- Leads the air pressure of one pipette channel to a sensor higher up on the same head, so the robot can feel the liquid's surface.
- Datum: the port on the cylinder block's side face; "out" is away from that face.
- Port: 1.7 mm bore. It meets the cylinder 5.9 mm inside, where a piston passes.
- Sensor cap: 124 mm straight above, its end face 4.1 mm out, facing the same way. Its 1.7 mm bore is 3.5 mm deep and then opens round the sensor's nozzle.
- Between them a piston bar moves, from 14 to 50 mm up, reaching 1.5 mm out.
- A cover's inner face lies 6 mm out at 11 mm up and 14 mm out at 50 mm up.
- Both joints must be airtight.
- The channel measures down to 2 microlitres, so added air should stay below 50 microlitres.
- Two per machine, 300 a year.

Added air works like a soft spring between piston and liquid, so the bore comes first. A stainless capillary, 1.6 mm outside with a 0.55 mm wall, has a 0.5 mm bore. Over a length of about 139 mm it holds 27 microlitres. With a 1 mm bore it would hold 109.

Both ends are glued into the 1.7 mm bores, which leave 0.1 mm for the glue. The lower end goes in 5 mm and stops 0.9 mm short of the cylinder, clear of the piston. The upper end goes in 3.1 mm and stays within the cap's narrow bore.

Two bends of 3 mm radius in one plane make the shape. The long run leans outwards, from 4 mm out at the bottom to 9 mm at the top. Low down it must slip between the piston bar and the sloping cover, with about 2 mm to the bar and 0.7 mm to the cover. Higher up it needs room to bend back into the cap.

The model, in FreeCAD:

```python
"""Pressure tube.

The origin lies on the channel's axis at the port's height, 8 mm inside the
block's side face; x points out of that face and z up.
"""

import math

import FreeCAD as App
import Part
from FreeCAD import Vector

DECK_Z = 272
BLOCK_H = 38
CONE_L = 22
CYLINDER_Z = DECK_Z + 232 + CONE_L
SEAL_Z = CYLINDER_Z + BLOCK_H
PORT_Z = SEAL_Z - 5
SENSOR_BOARD_Z = 683
TUBE_D = 1.6
TUBE_WALL = 0.55
TUBE_R = 3
TUBE_PATH = [(3, 0), (12, 0), (17, SENSOR_BOARD_Z - PORT_Z), (9, SENSOR_BOARD_Z - PORT_Z)]

# Centre line in the XZ plane, with a bend of TUBE_R at each inner corner
points = [Vector(x, 0, z) for x, z in TUBE_PATH]
edges = []
start = points[0]
for before, corner, after in zip(points, points[1:], points[2:]):
    d_in = (corner - before).normalize()
    d_out = (after - corner).normalize()
    half = d_in.getAngle(d_out) / 2
    setback = TUBE_R * math.tan(half)
    bend_start = corner - d_in * setback
    bend_end = corner + d_out * setback
    inward = (d_out - d_in).normalize()
    bend_mid = corner + inward * (TUBE_R / math.cos(half) - TUBE_R)
    edges.append(Part.LineSegment(start, bend_start).toShape())
    edges.append(Part.Arc(bend_start, bend_mid, bend_end).toShape())
    start = bend_end
edges.append(Part.LineSegment(start, points[-1]).toShape())
path = Part.Wire(edges)


def sweep_circle(radius):
    profile = Part.Wire(Part.makeCircle(radius, points[0], Vector(1, 0, 0)))
    return path.makePipeShell([profile], True, False)


result = sweep_circle(TUBE_D / 2).cut(sweep_circle(TUBE_D / 2 - TUBE_WALL))
Part.show(result)
```
